Fitters reach the rear of a firefighting robot's hull through a hatch in its flat rear wall. Design the piece that closes it.

1. The opening is 112 mm wide and 108 mm high.
2. Around it, centred on the opening, are four M5 threads at 132 x 128 mm.
3. A soft gasket, 150 x 146 mm outside with 6 mm corners, lies on the wall. It is 2 mm thick and should be squeezed to 1.4 mm.
4. A pipe flange starts 82 mm to one side of the opening's centre.
5. The joint must keep out water jets to IP65, and the hatch may stand in shallow water.
6. It is opened often, with a hand tool. 100 a year.

Little but the gasket loads this cover, so a flat plate will do, if it is stiff enough to keep the gasket squeezed between the screws. It is laser cut from 3.04 mm steel, tumbled to take off the sharp edges, and powder coated.

The outline follows the gasket, 150 x 146 mm with 6 mm corners. That backs the whole 19 mm wide sealing strip at the sides and leaves 7 mm to the pipe flange. Four 5.5 mm holes give the M5 screws 0.5 mm of play, and their centres lie 9 mm from the edges.

Soft closed-cell foam, squeezed to 1.4 mm, pushes back with some 0.035 N/mm², or 0.67 N per mm of the 19 mm strip. Half the plate, 73 mm wide, carries this as a beam between screws 132 mm apart. In 1.52 mm sheet, with I = 73 x 1.52³ / 12 = 21.4 mm⁴, it would bow by 5 x 0.67 x 132⁴ / (384 x 210,000 x 21.4) = 0.59 mm, as much as the whole 0.6 mm squeeze. The foam eases as the sheet bows, so about 0.3 mm of squeeze would be left midway, and the gasket would stand at 1.7 mm there instead of 1.4 mm. The 3.04 mm sheet is eight times as stiff and bows by less than 0.1 mm; it takes M5 x 10 screws.

A folded rim would stiffen the plate too, but it would add bends. Whether the thicker sheet squeezes the gasket evenly enough between the screws is to be shown in the water test.

CAD program (CadQuery, mm):

```python
"""Service cover."""

import cadquery as cq

SHEET = 3.04  # thinner sheet would bow between the screws and ease the gasket
SERVICE_SIZE = (150, 146)
SERVICE_SCREWS = (132, 128)

cover = (
    cq.Workplane("XY")
    .sketch()
    .rect(*SERVICE_SIZE)
    .vertices()
    .fillet(6)
    .reset()
    .rarray(*SERVICE_SCREWS, 2, 2)
    .circle(5.5 / 2, mode="s")
    .finalize()
    .extrude(SHEET)
)

result = cover
```
